Three cross pins of one design are needed in each towing gripper, 30 a year: one anchors an actuator, one is the pivot of the tow hook, and one is pushed along by the actuator. All pass through two upright steel plates whose outer faces are 57.2 mm apart; the first two sit in 12 mm bores, while the third carries 12 mm bore rollers in slots 20 mm high and must keep those rollers from leaving the slots sideways. The hook's pivot takes up to 3,300 N between supports that stand close against the hook; on the sliding pin, two links 15 mm from the centre press with 900 N each against the rollers, 25 mm from the centre. Fitters put the pins in from one side and must be able to take them out again for service.

One design for three places means taking the hardest demand from each. The pin is turned from 303 bar and passivated.

The shank is 11.94 mm, which leaves 0.06 mm in a 12 mm bore. As the hook's pivot it works in double shear: 3,300 N over two sections of 112 mm² is 15 MPa. As the sliding pin it bends: 900 N x 10 mm over 167 mm³ gives about 54 MPa.

The head is 24 mm across and 3 mm thick. It is wider than the 20 mm slot, so it holds a roller in, and at the far end a washer of the same diameter does that job.

A circlip in a groove of 11.5 x 1.1 mm holds the washer, so the pin comes out from one side. The groove starts 60.3 mm from the head. That covers the 57.2 mm over the plates, the 2.5 mm washer and 0.6 mm of play. The tip is chamfered for entry.

The part in build123d (millimetres):

```python
"""Gripper pin."""

from build123d import *

CHEEK_Y = 20.6
CHEEK_T = 8
PIN_D, PIN_HEAD, PIN_HEAD_T, PIN_END, RUN = 12, 24, 3, 3, 0.06  # RUN: play of a running fit, off the shaft
CLIP_D = 11.5
CLIP_SLOT = 1.1
WASHER_T = 2.5


def turned(*outline):
    """Revolves an outline of (radius, z) about z into the part at hand."""
    with BuildSketch(Plane.XZ) as section:
        Polygon(*outline, align=None)
    revolve(section.sketch, Axis.Z)


GRIPPER_PIN_HALF = CHEEK_Y + CHEEK_T
GRIPPER_GROOVE = 2 * GRIPPER_PIN_HALF + WASHER_T + 0.6


def clipped_shank(groove, d=PIN_D - RUN):
    """The outline of a pin from its circlip's groove to its end."""
    r, end = d / 2, groove + CLIP_SLOT + PIN_END
    return (r, groove), (CLIP_D / 2, groove), (CLIP_D / 2, groove + CLIP_SLOT), (r, groove + CLIP_SLOT), (r, end - 0.8), (r - 0.8, end), (0, end)


with BuildPart() as pin:
    turned((0, -PIN_HEAD_T), (PIN_HEAD / 2, -PIN_HEAD_T), (PIN_HEAD / 2, 0), ((PIN_D - RUN) / 2, 0), *clipped_shank(GRIPPER_GROOVE))

result = pin.part
```
